- Closes the hose-free end of a rodless air cylinder. Heights from the base plate, widths from centre.
- Tube: 25 mm bore, axis 20 high; M4 threads at (±13, 32) and (0, 4.3). Air arrives through a passage at (-14.5, 10) and must reach the bore.
- Base plate: M5 screws 21 either side, 23 beyond the tube's end; or M6 screws from below, 21 either side, 5 beyond it.
- A plastic cushion boss, 8 mm diameter, stands on the bore's axis facing the piston. The trapped air leaves past a screw needle set from the side.
- The inner seal belt (9.2 wide) and the dust band (14.6 wide, 36.3 high) end inside the cover and are clamped from above.
- Spare plugged ports: R1/8 at side and end, R1/16 below.
- 0.8 MPa, 1.2 MPa proof; the piston lands on this part.
- Room: 60 wide, 45 high. 6000 yearly.

So many drillings in one block would be slow to mill from bar, so the blank is an A380 die casting, with pockets cored from several sides to keep the walls even. Bores, threads and the spigot are machined afterwards.

The body is 30 mm long and 53 wide, which leaves 5.5 mm outside each mounting hole's centre. A 24.9 mm spigot enters the tube by 9 mm and centres it. Its groove leaves 1.2 mm to the bore for a 1.5 mm O-ring, a 20 % squeeze, and its face is the piston's stop.

At proof pressure the cover is pushed off with 589 N over the bore and 52 N over the passage, whose O-ring has a 7.4 mm seat: 641 N together. The lowest screw stands 15.7 mm below the axis and the upper two 12 mm above it. The passage lies 22 mm below the upper two, so the lowest takes (589 × 12 + 52 × 22) / 27.7 = 296 N, 46 % of the whole.

Air turns up from the passage and across into a gallery behind the boss. The drilling from below that links them is closed with a ball. A tunnel over the spigot takes belt and band, under a raised crown that gives the clamping screws more thread.

The model, in CadQuery:

```python
"""Far head cover 25."""

from math import radians, sqrt, tan
import cadquery as cq

# Threads: diameter, drill
M3, M4, M6 = (3, 2.5), (4, 3.3), (6, 5)
M4_FINE = (4, 3.5)
RP_8, RP_16 = (9.73, 8.6), (7.72, 6.6)

bore = 25
axis_z = 20
recess_w = 15.4
seat_z = 36.3  # the dust band lies here
passage = (14.5, 10)  # x, z
tie_thread = M4
tie_top = (13, 32)
tie_bottom_z = 4.3
# Head cover
cover_l = 30
cover_w = 53
cover_h = 39
crown_h = 40.5
crown_w = 26
mount_x = 21
mount_in = 7
mount_d = 5.6
mount_sink = (9, 5.5)
foot_thread = (M6, 9.5, 5)  # mounting from below: thread, depth, y
set_screw = M3
band_screw = (5.5, 5)  # x, y
belt_screws = (17, 25)
spigot_l = 9
tunnel_drop = 1.2  # floor of the belt's tunnel under the top of the bore
port = (RP_8, 7.5)  # thread, depth
bottom_port = (RP_16, 7.5)
port_y = 14
port_z = 26
gallery_z = 20
bottom_port_x = 9
duct_d = 4
passage_ring = (5, 1.2)
pockets = [  # face, two centres (x toward the ports, z or y), width, depth
    ("end", (-12, 9), (-12, 22.5), 7.5, 10.5),
    ("end", (12, 9), (12, 22.5), 7.5, 12),
    ("end", (-3, 11.2), (0.5, 11.2), 3.6, 18),
    ("base", (-20.5, 13.5), (-20.5, 14.5), 7, 31),
    ("base", (-12, 5.2), (-8.6, 5.2), 6, 24),
    ("base", (7, 4.5), (7.5, 13), 5.8, 15),
    ("base", (8, 11), (8, 13), 4.6, 19.5),
    ("base", (21.2, 13), (21.2, 15), 6, 19),
    ("seat", (12.3, 31.2), (14, 32.2), 6, 12),
    ("seat", (-12.3, 31.2), (-14, 32.2), 6, 12),
    ("seat", (17, 26.2), (18, 26.2), 4, 7),
    ("seat", (17.8, 36.3), (18.3, 36.3), 2.4, 11),
    ("seat", (-17.8, 36.3), (-18.3, 36.3), 2.4, 11),
    ("seat", (-19, 17.5), (-18.5, 25), 6, 8),
    ("spigot", (5.4, 25.2), (4.6, 25.9), 3.6, 15),
    ("spigot", (-0.5, 12.5), (0.5, 12.5), 3.6, 15),
]
# Air cushion
boss_d = 8
boss_bore = 4.2
boss_root = 9
bleed = (8, 2, 5)  # x, diameter, and the spot face that lets air past the piston's land
needle_y = 4.5
needle_body = (2.2, 7)  # depths under the cover's side face
needle_thread_end = 14
needle_seat = (20.5, 2)  # depth, diameter

DRAFT, POCKET_DRAFT, DRILL_POINT = 0.6, 2, 140
SEAL_LEAD = 30  # degrees to the axis, at each mouth that a seal or bead passes
NEEDLE_LEAD = 0.35
SOCKET_LEAD = 0.3
COVER_CORNER = 0.8
GASKET_DEPTH = 1.2
GASKET_W = 2.1
GASKET_Y = -4.5
SQUEEZE = 0.8  # depth of an O-ring's seat over its cord
TUNNEL_ROOF = 0.35  # over the band's seat
NEEDLE_BORE = 4.8
RETAINER = (6, 3.3, 0.3, 1.2)  # outside, bore, thickness, depth of its seat
BEAD_AT = 1.5
BEAD_L = 1.5
FACE_RECESS = 0.5
CAP_HEAD = (7, 4)  # ISO 4762, M4: diameter, height

radius = bore / 2
bore_top = axis_z + radius
spigot_d = bore - 0.1
ties = [(-tie_top[0], tie_top[1]), tie_top, (0, tie_bottom_z)]
tie_sink = (CAP_HEAD[0] + 0.5, CAP_HEAD[1] + 0.4)
duct_z = port_z - (port[0][1] - duct_d) / 2 + 0.1
UP, DOWN, OUT, IN = (0, 0, 1), (0, 0, -1), (0, 1, 0), (0, -1, 0)


def slope(degrees):
    return tan(radians(degrees))


def turned(at, way, profile):
    """Solid of revolution from (radius, depth) points, set at a place and pointing along way."""
    solid = cq.Workplane("XZ").polyline(profile).close().revolve(360, (0, 0, 0), (0, 1, 0))
    return solid.val().moved(cq.Location(cq.Plane(at, normal=way)))


def drilling(at, way, d, depth, kind="drill"):
    point = d / 2 / slope(DRILL_POINT / 2) if kind == "drill" else 0
    return turned(at, way, [(0, 0), (d / 2, 0), (d / 2, depth), (0, depth + point)])


def tapped(at, way, thread, depth, drilled, kind="drill"):
    return [drilling(at, way, thread[1], drilled, kind), drilling(at, way, thread[0], depth, "tap")]


def lead_in(at, way, d, opening):
    depth = (opening + 0.05) / slope(SEAL_LEAD)
    return turned(at, way, [(0, 0), (d / 2 + opening, 0), (d / 2 - 0.05, depth), (0, depth)])


def tunnel_section(y):
    """Takes the belt, its clamp and the band; its floor continues the spigot, and it widens toward the end face."""
    flare = y * slope(DRAFT)
    floor, roof = bore_top - tunnel_drop - flare, seat_z + TUNNEL_ROOF + flare
    half, r = recess_w / 2 + flare, spigot_d / 2 - flare
    x = sqrt(r**2 - (floor - axis_z) ** 2)
    return (
        cq.Workplane("XZ", origin=(0, y, 0))
        .moveTo(-half, floor)
        .lineTo(-x, floor)
        .threePointArc((0, axis_z + r), (x, floor))
        .lineTo(half, floor)
        .lineTo(half, roof)
        .lineTo(-half, roof)
        .close()
        .val()
    )


def cover_pocket(face, start, end, width, depth):
    """One of the pockets that keep the die casting's walls thin."""
    if face == "base":
        way = UP
        p0, p1 = (cq.Vector(-x, y, 0) for x, y in (start, end))
    else:
        way = IN if face == "end" else OUT
        face_y = {"end": cover_l, "seat": 0, "spigot": -spigot_l}[face]
        p0, p1 = (cq.Vector(-x, face_y, z) for x, z in (start, end))
    pocket = (
        cq.Workplane("XY")
        .slot2D((p1 - p0).Length + width, width)
        .extrude(depth, taper=POCKET_DRAFT)
        .faces(">Z")
        .edges()
        .chamfer(width / 10)
    )
    return pocket.val().moved(cq.Location(cq.Plane((p0 + p1) * 0.5, p1 - p0, way)))


def spigot_profile():
    """(radius, y) from the spigot's face to the tube's seat."""
    r, groove = spigot_d / 2, radius - GASKET_DEPTH
    y0, y1 = GASKET_Y - GASKET_W / 2, GASKET_Y + GASKET_W / 2
    return [(r - 0.6, -spigot_l), (r, -spigot_l + 1), (r, y0), (groove, y0), (groove, y1), (r, y1), (r, 0)]


def boss_socket():
    face = (0, -spigot_l, axis_z)
    return [
        drilling(face, OUT, boss_bore, spigot_l + needle_y + 1),
        drilling(face, OUT, boss_d, boss_root, "flat"),
        lead_in(face, OUT, boss_d, SOCKET_LEAD),
        drilling((0, BEAD_AT - spigot_l, axis_z), OUT, boss_d + 0.5, BEAD_L, "flat"),
    ]


def cover_holes():
    side, inward, holes = -cover_w / 2, (1, 0, 0), []
    # Mounting from above and from below
    thread, depth, foot_y = foot_thread
    for x in (-mount_x, mount_x):
        top = (x, cover_l - mount_in, cover_h)
        holes += [
            drilling(top, DOWN, *mount_sink, "flat"),
            drilling(top, DOWN, mount_d, cover_h + 0.6),
            *tapped((x, foot_y, 0), UP, thread, depth, depth + 3),
        ]
    # Cover screws and set screws
    for x, z in ties:
        holes += [
            drilling((x, cover_l, z), IN, *tie_sink, "flat"),
            drilling((x, cover_l, z), IN, tie_thread[0] + 0.4, cover_l + 0.6),
        ]
    x, y = band_screw
    for spot in [(-x, y), (x, y), *((0, y) for y in belt_screws)]:
        holes += tapped((*spot, crown_h), DOWN, set_screw, crown_h - seat_z + 0.4, crown_h - seat_z + 1.3)
    # Ports; the middle one in the end face runs on as this chamber's gallery
    holes += tapped((side, port_y, port_z), inward, *port, port[1] + 1.5, "flat")
    holes += tapped((0, cover_l, gallery_z), IN, *port, cover_l - 2, "flat")
    holes += tapped((bottom_port_x, port_y, 0), UP, *bottom_port, bottom_port[1] + 1.5, "flat")
    # Ducts
    x, z = passage
    ring_bore, cord = passage_ring
    holes += [
        drilling((side, port_y, duct_z), inward, duct_d, cover_w / 2 + bottom_port_x),
        drilling((bottom_port_x, port_y, 0), UP, duct_d, duct_z),
        drilling((-x, 0, z), OUT, ring_bore + 2 * cord, SQUEEZE * cord, "flat"),
        drilling((-x, 0, z), OUT, duct_d, port_y),
        drilling((-x, port_y, 0), UP, duct_d - 0.3, duct_z),
        drilling((-x, port_y, 0), UP, duct_d - 0.05, duct_d + 1, "ream"),
    ]
    # Needle valve and the bleed hole from the cushion chamber
    at, (seat, seat_d) = (side, needle_y, axis_z), needle_seat
    bleed_at = (-bleed[0], -spigot_l, axis_z)
    holes += [
        drilling(at, inward, RETAINER[0], RETAINER[3], "flat"),
        drilling(at, inward, NEEDLE_BORE, needle_body[1] + 1.4, "flat"),
        lead_in((side + RETAINER[3], needle_y, axis_z), inward, NEEDLE_BORE, NEEDLE_LEAD),
        *tapped(at, inward, M4_FINE, needle_thread_end + 1.5, seat, "flat"),
        drilling(at, inward, seat_d, cover_w / 2 - boss_bore / 4),
        drilling(bleed_at, OUT, bleed[2], FACE_RECESS, "flat"),
        drilling(bleed_at, OUT, bleed[1], spigot_l + needle_y),
    ]
    return holes


shoulder_x = crown_w / 2 + crown_h - cover_h
cover = (
    cq.Workplane("XZ")
    .polyline([
        (cover_w / 2, 0), (cover_w / 2, cover_h), (shoulder_x, cover_h), (crown_w / 2, crown_h),
        (-crown_w / 2, crown_h), (-shoulder_x, cover_h), (-cover_w / 2, cover_h), (-cover_w / 2, 0),
    ])
    .close()
    .extrude(-cover_l)
    .edges("|Z and >Y")
    .fillet(COVER_CORNER)
)
spigot = (
    cq.Workplane("XY", origin=(0, 0, axis_z))
    .polyline([(0, -spigot_l), *spigot_profile(), (0, 0)])
    .close()
    .revolve(360, (0, 0, 0), (0, 1, 0))
)
cover = cover.union(spigot)

cover = cover.cut(cq.Solid.makeLoft([tunnel_section(0), tunnel_section(cover_l)], True))
for pocket in pockets:
    cover = cover.cut(cover_pocket(*pocket))

# the lowest screw's recess opens to the base
cover = cover.cut(cq.Workplane("XY", origin=(0, cover_l, 0)).box(tie_sink[0], 2 * tie_sink[1], 2 * tie_bottom_z))

for hole in [*boss_socket(), *cover_holes()]:
    cover = cover.cut(hole)

result = cover
```
